- Joins a crank's bearing housing to a rocker arm above it, in a potato digger.
- Lower joint, the datum: a hardened ring, 16 mm in diameter and 22 mm long, clamped between two cheeks. A lined bush, 16 x 18 x 20 mm, runs on it and is pressed into this part. The housing's top is 18 mm below the datum; a rim at its front end, 17 to 20 mm forward of the datum, comes up to 13.5 mm below it.
- Upper joint: a bought rod end with a female M18 x 1.5 thread 32 mm deep. Its ball centre is 71 mm from its threaded face and must stand 266 mm above the datum. A 9 mm jam nut locks it.
- Load: 5 kN push and pull, 9 times a second. The part leans up to 11 degrees about the lower joint.
- Needed: 1,000 a year.

Push and pull nine times a second rules out a weld between eye and shank, so the rod is one piece turned from S355 bar.

The shank is 18 mm, the size of the rod end's thread. M18 x 1.5 has a stress area of 216 mm², so 5 kN gives 23 MPa. Buckling is remote: the Euler load of a pinned 18 mm bar 266 mm long is about 150 kN, so it would yield first. The rod is 236 mm long, which puts 26 mm of thread into the rod end and leaves 6 mm for adjustment.

The eye is turned to 32 mm and milled to 21.5 mm wide, so it has 0.25 mm of play at each cheek. Its 18 mm bore leaves 7 mm of steel at the sides in mid-width, but only 2.9 mm at the milled faces, because the eye is round about the shank's axis. The two sides together still have 245 mm², so 5 kN gives 20 MPa there. It reaches 15 mm below the pivot, which clears the housing when the rod leans. A cone joins eye and shank without a sharp step.

CAD program (FreeCAD, mm):

```python
"""Connecting rod. One piece with its eye. z = 0 is its lower end, 15 mm below the brief's datum."""

import FreeCAD as App
import Part
from FreeCAD import Vector

BALL = Vector(292, 157)
SHAFT_Z = -135
THROW = 30
EYE_BUSH, EYE_RING = (16, 18, 20), (12, 16, 22)  # bore, outside, length; the cross bolt clamps the ring, and the bush runs on it
EYE_RISE, EYE_D, EYE_WIDTH, EYE_HALF, EYE_CHAMFER = 56, 32, EYE_RING[2] - 0.5, 15, 5
EYE = Vector(BALL.x, SHAFT_Z - THROW + EYE_RISE)
HEAD_LENGTH = 71
ROD_D = 18
ROD_PITCH = 1.5
ROD_ENTRY = 26
ROD_LENGTH = BALL.y - HEAD_LENGTH + ROD_ENTRY - EYE.y + EYE_HALF


def rod_outline():
    """Points (r, z) along the connecting rod, from below its eye."""
    eye, shank, top = EYE_D / 2, ROD_D / 2, 2 * EYE_HALF
    return [(eye - EYE_CHAMFER, 0), (eye, EYE_CHAMFER), (eye, top), (shank, top + 2 * (eye - shank)),
            (shank, ROD_LENGTH - ROD_PITCH), (shank - ROD_PITCH, ROD_LENGTH)]


blank = Part.makeBox(EYE_D + 1, EYE_WIDTH, ROD_LENGTH, Vector(-(EYE_D + 1) / 2, -EYE_WIDTH / 2, 0))
bore = Part.makeCylinder(EYE_BUSH[1] / 2, EYE_D, Vector(0, -EYE_D / 2, EYE_HALF), Vector(0, 1, 0))

points = [Vector(r, 0, z) for r, z in [(0, 0), *rod_outline(), (0, ROD_LENGTH), (0, 0)]]
profile = Part.Face(Part.makePolygon(points))
rod = profile.revolve(Vector(0, 0, 0), Vector(0, 0, 1), 360)

result = rod.common(blank).cut(bore).removeSplitter()
Part.show(result)
```
